We need the removable half of a clamp that holds a 25 mm steel dumbbell bar on the end of a robot arm. Datum: the bar's axis at mid-grip.

The fixed half is a block 24 mm long and 50 mm wide that ends 0.5 mm below the axis. It has two M6 threads, 18 mm either side of the axis, 12.5 mm deep. The screws are M6 × 20 and need at least 9 mm of thread.

The arm can turn the bar upside down, and then this piece carries everything: up to 1.8 kN in a hard stop. People handle the dumbbell, so no screw head may stick out. It must come off with one hex key. The arm works indoors.

Yearly need: 12.

Hanging upside down, the cap is a small beam between two screws 36 mm apart. I mill it from 7075 with the fixed half's footprint, 24 × 50 mm.

It starts 0.5 mm above the axis, so a 1 mm gap stays open and the screws always pull on the bar. It is 18 mm high, leaving 6 mm over the bar. With 1.8 kN in the middle that section sees 1,800 × 36 / 4 / (24 × 6² / 6) = 113 MPa, against a yield near 500 MPa. Clamping bends it the same way, so the screws are tightened to only 2.5 N·m. That is about 2.1 kN each (2.5 / (0.2 × 0.006)), and the two together put 4,170 × 36 / 4 / 144 = 260 MPa into the section. With the whole 1.8 kN on top it sees 373 MPa, still under yield. The usual 10 N·m for an M6 would bend the cap past yield.

The M6 heads sit in counterbores 10 mm deep. The 8 mm left under them and the 1 mm gap put 11 mm of each screw into the thread. The top's two edges along the bar have 3 mm chamfers for the hand.

The model, in CadQuery:

```python
"""Bar cap."""

import cadquery as cq

CLEARANCE = {2.5: 2.7, 3: 3.4, 4: 4.5, 5: 5.5, 6: 6.6, 8: 9.0, 10: 11.0}
COUNTERBORE = {3: 6.0, 4: 8.0, 5: 9.5, 6: 11.0}
FLANGE_WIDTH = 50
BAR_D = 25
CLAMP_GAP = 1
CLAMP_LENGTH, CLAMP_HEIGHT, CLAMP_SCREW, CLAMP_GRIP, CLAMP_SCREWS_APART = 24, 18, (6, 20), 8, 36


def make_bar_cap():
    """The upper half of the clamp, about the bar's middle."""
    bar = cq.Workplane("YZ").circle(BAR_D / 2).extrude(CLAMP_LENGTH, both=True)
    return (
        cq.Workplane("XY", origin=(0, 0, CLAMP_GAP / 2))
        .box(CLAMP_LENGTH, FLANGE_WIDTH, CLAMP_HEIGHT, centered=(True, True, False))
        .edges("|X and >Z")
        .chamfer(3)
        .cut(bar)
        .faces(">Z")
        .workplane(origin=(0, 0, 0))
        .pushPoints([(0, CLAMP_SCREWS_APART / 2), (0, -CLAMP_SCREWS_APART / 2)])
        .cboreHole(CLEARANCE[CLAMP_SCREW[0]], COUNTERBORE[CLAMP_SCREW[0]], CLAMP_HEIGHT - CLAMP_GRIP)
    )


result = make_bar_cap()
```
